- **What it does:** drives a small toy car along flat card. Children should see at a glance whether it turns, and it should look like a car's wheel.
- **Datum:** outer end face of the axle's bearing; plus is outward.
- **Axle:** 2 mm steel, ending at +9.6, with a straight knurl from 0.6 to 5.5 mm short of its end. The wheel must keep 0.2 mm off the bearing.
- **Tyre:** rubber, 27 mm outside. Unstretched, its seat is 23.4 mm across and lies from +4.5 to +10.3. The lip outside the seat has a 19.7 mm bore, the lip behind it 22.4 mm.
- **Room:** nothing beyond +16.
- **Loads:** 0.2 N·m twisted by hand; 50 N down on the tread.
- **Place of use:** indoors, dry.
- **Yearly need:** 40,000.

To grip, the tyre must stretch, so the rim is 24 mm across, 2.5% over the tyre's free seat. The face steps down to 20.2 mm for the outer lip.

ABS moulds cleanly and takes a decorated face. The disc is 2.1 mm thick with a hollow back and a 1.2 mm rim wall, so no section is heavy. Six windows make the turning visible and leave spokes that widen outward from 1.7 mm. Six dimples and a mock nut in a round recess give the look of a car's wheel.

The hub reaches 11.1 mm behind the face and stops 0.2 mm short of the bearing. Its blind bore lets the axle bottom on a 1.7 mm floor, which sets the wheel's place. The 1.97 mm bore grips over 5.5 mm, then widens for easy entry.

A twist of 0.2 N·m puts 200 N on the knurl's 1 mm radius. Over about 31 mm² that is 6.5 MPa in shear, which ABS should hold. The joint is still to be tested.

The part in CadQuery (millimetres):

```python
"""Wheel. The face lies on z = 0, which is +11.3 from the brief's datum; the hub points to -z."""

import math
import cadquery as cq

DRAFT = 0.6  # of moulded walls
SHAFT_D = 2  # axle
PRESS_BORE = SHAFT_D - 0.03
LEAD_IN = 0.3
MOULD_R = 0.4
WHEEL_FACE_D, WHEEL_DISC = 20.2, 2.1
RIM_D, RIM_WALL, RIM_FROM, RIM_TO = 24, 1.2, 1, 6.8  # the seat under the tyre, from the face
HUB_D, HUB_FLOOR, HUB_SEAT = 4.8, 1.7, 5.5  # the bore grips over HUB_SEAT, and widens from there
WINDOWS, WINDOW_R0, WINDOW_R1, WINDOW_CORNER = 6, 4.4, 8.7, 1
SPOKE_W, SPOKE_FLARE = 1.7, 4  # at the hub; degrees a side by which it widens
DIMPLE_D, DIMPLE_R, DIMPLE_DEPTH = 1, 3.1, 0.7
RECESS_D, RECESS_DEPTH, MOCK_NUT_AF = 3.9, 0.5, 2.1  # a mock wheel nut stands in a round recess
WHEEL_Y = 50  # outer face, from the car's middle
MOTOR_Y = 24  # midway between the axle's two bearings, from the car's middle
SLEEVE_PITCH = 22.4  # between the middles of these bearings
SLEEVE_L = 7  # length of each bearing
END_PLAY = 0.2  # between the outer bearing and the wheel's hub
OUTER_Y = MOTOR_Y + SLEEVE_PITCH / 2
HUB_L = WHEEL_Y - OUTER_Y - SLEEVE_L / 2 - END_PLAY


def slope(degrees):
    return math.tan(math.radians(degrees))


def polar(r, degrees, about=(0, 0)):
    return about[0] + r * math.cos(math.radians(degrees)), about[1] + r * math.sin(math.radians(degrees))


def on_side(at, side):
    return at[0], side * at[1]


def wheel_window():
    root = polar(WINDOW_R0, 180 / WINDOWS - math.degrees(math.asin(SPOKE_W / 2 / WINDOW_R0)))
    far = polar(WINDOW_R1, 180 / WINDOWS - SPOKE_FLARE, root)
    return (
        cq.Workplane("XY")
        .polyline([on_side(root, -1), on_side(far, -1), far, root])
        .close()
        .extrude(-WHEEL_DISC)
        .intersect(cq.Workplane("XY").circle(WINDOW_R1).extrude(-WHEEL_DISC))
        .edges("|Z")
        .fillet(WINDOW_CORNER)
    )


lean, window = slope(DRAFT), wheel_window()
face, rim, hub, bore = WHEEL_FACE_D / 2, RIM_D / 2, HUB_D / 2, PRESS_BORE / 2
mouth = bore + lean * (HUB_L - HUB_FLOOR - HUB_SEAT)
section = [
    (0, 0), (face - lean * RIM_FROM, 0), (face, -RIM_FROM), (rim - lean * (RIM_TO - RIM_FROM), -RIM_FROM), (rim, -RIM_TO),
    (rim - RIM_WALL, -RIM_TO), (rim - RIM_WALL - lean * (RIM_TO - WHEEL_DISC), -WHEEL_DISC),
    (hub, -WHEEL_DISC), (hub - lean * (HUB_L - WHEEL_DISC), -HUB_L),
    (mouth + LEAD_IN / 2, -HUB_L), (mouth, LEAD_IN - HUB_L), (bore, -HUB_FLOOR - HUB_SEAT), (bore, -HUB_FLOOR), (0, -HUB_FLOOR),
]
wheel = cq.Workplane("XZ").polyline(section).close().revolve(360, (0, 0, 0), (0, 1, 0))
wheel = wheel.edges("%CIRCLE").filter(lambda e: abs(e.Center().z + WHEEL_DISC) < 0.01).fillet(MOULD_R)
wheel = (
    wheel.edges("%CIRCLE")
    .filter(lambda e: abs(e.Center().z + RIM_FROM) < 0.01 and abs(e.radius() - face) < 0.01)
    .fillet(MOULD_R)
)

nut_r = MOCK_NUT_AF / 2 / math.cos(math.pi / WINDOWS)  # to a corner
nut = (
    cq.Workplane("XY")
    .polyline([polar(nut_r, (i + 0.5) * 360 / WINDOWS) for i in range(WINDOWS)])
    .close()
    .extrude(-RECESS_DEPTH)
    .edges("|Z")
    .fillet(MOULD_R / 2)
)
recess = cq.Workplane("XY").circle(RECESS_D / 2).extrude(-RECESS_DEPTH).cut(nut)
wheel = wheel.cut(recess)
wheel = (
    wheel.faces("|Z")
    .filter(lambda f: abs(f.Center().z + RECESS_DEPTH) < 0.01)
    .edges()
    .fillet(0.75 * MOULD_R)
)

for i in range(WINDOWS):
    wheel = wheel.cut(window.rotate((0, 0, 0), (0, 0, 1), i * 360 / WINDOWS))

dimples = cq.Workplane("XY").polarArray(DIMPLE_R, 0, 360, WINDOWS).circle(DIMPLE_D / 2).extrude(-DIMPLE_DEPTH)
wheel = wheel.cut(dimples)
wheel = (
    wheel.edges("%CIRCLE")
    .filter(lambda e: abs(e.Center().z + DIMPLE_DEPTH) < 0.01 and e.radius() < DIMPLE_D)
    .fillet(MOULD_R)
)

result = wheel
```
